- Joins a cross bar, which carries vacuum cups, to one of the sliders that adjust a cup frame's width.
- Datum: the bar's centre. The bar is a 60 mm square tube and passes through.
- The slider, a 50 mm square tube, butts against one side, square to the bar.
- The glass lies 80 mm in front of the bar's centre, and nothing may touch it.
- All cups must lie in one plane, so the bar has to seat against the side away from the glass without play.
- The cups are bolted to the bar 290, 355 or 420 mm from its middle, and this joint lies at 170 mm. A cup's back is 200 mm across.
- If one vacuum circuit fails, a single joint sees up to 2.6 kN towards or away from the glass.
- Rain and site dirt; four per machine, 800 a year.

A short sleeve round the bar gives the slider a flat face to be welded to. It is sawn from S355 square tube, 70 x 70 x 4 and 80 mm long. This telescoping tube has its inner seam removed, so the bar slides in with 1 mm to spare on each side.

That play would let the cups sit out of plane. An M8 thread in the front wall takes a screw that presses the bar against the back wall while it is welded. The 4 mm wall holds only about three turns of thread, so the screw seats the bar and the weld carries the load.

The slider holds the sleeve by one side wall, 33 mm from the bar's centre, so the 2.6 kN bends that wall. With the bar welded to the back wall alone, it could see up to 2,600 x 33 / (80 x 4² / 6) = 400 MPa, above the 355 MPa at which S355 yields. So the bar must be welded all round at both ends of the sleeve, with fillets that bridge the gap of 1 mm at the sides and 2 mm in front. The front and back walls then take the moment in their own planes, with 2,600 x 33 / 66 = 1,300 N each, or 4 MPa. The side wall still bends between them and the slider's own walls, which meet it up to 11 mm further in: 1,300 x 11 / (50 x 4² / 6) = 107 MPa, well below 355 MPa.

The front wall stays more than 40 mm from the glass, which leaves room for the screw's head.

The sleeve blocks the cup position at 290 mm: it ends 210 mm from the bar's middle, and the cup's back reaches in to 190 mm. A shorter sleeve wouldn't clear it, because one only as long as the slider is wide would still end at 195 mm. So the bar's designer is asked to drill the inner holes at 330 mm instead of 290 mm, where the cup's rubber clears the sleeve by 8 mm along the bar. This costs some range: at their closest, the bar's two cups, each 300 mm across, then span 960 mm of glass instead of 880 mm.

The model, in build123d:

```python
"""Bar socket. Its screw presses the bar against the back wall while it is welded all round at both ends.

The origin is the sleeve's centre, 1 mm nearer the glass than the bar's centre. x points to the glass, z along the bar.
"""

from math import radians, tan
from build123d import *

X = Vector(1, 0, 0)
Z = Vector(0, 0, 1)
FRAME_TUBE = 60
SOCKET = (70, 80)
FRAME_PLAY = 1


def at(origin, z=Z, x=None):
    return Location(Plane(origin, x_dir=x, z_dir=z))


def rod(d, length, place=Location()):
    """A plain round from its place along z."""
    return place * Solid.make_cylinder(d / 2, length)


def hollow_section(w, h, wall, length, start=0, mitre=0, holes=()):
    """EN 10219 tube along z from start, whose cut there leans by mitre. holes: (axis, z, d) or (axis, z, d, aside), through both walls."""
    with BuildPart() as p:
        with BuildSketch(Plane.XY.offset(start - w * bool(mitre))):
            RectangleRounded(w, h, 2 * wall)
            RectangleRounded(w - 2 * wall, h - 2 * wall, wall, mode=Mode.SUBTRACT)
        extrude(amount=length + w * bool(mitre))
        if mitre:
            split(bisect_by=Plane((0, 0, start), z_dir=(-tan(radians(mitre)), 0, 1)))
        for axis, z, d, *aside in holes:
            with Locations(at(Z * z + Z.cross(axis) * sum(aside), axis)):
                Cylinder(d / 2, 2 * max(w, h), mode=Mode.SUBTRACT)
    return p.part


SOCKET_SECTION = (SOCKET[0], SOCKET[0], (SOCKET[0] - FRAME_TUBE) / 2 - FRAME_PLAY, SOCKET[1], -SOCKET[1] / 2)
adds = hollow_section(*SOCKET_SECTION)
cuts = [rod(8, SOCKET[0], at((0, 0, 0), X))]

with BuildPart() as p:
    add(adds)
    if cuts:
        add(cuts, mode=Mode.SUBTRACT)

result = p.part
```
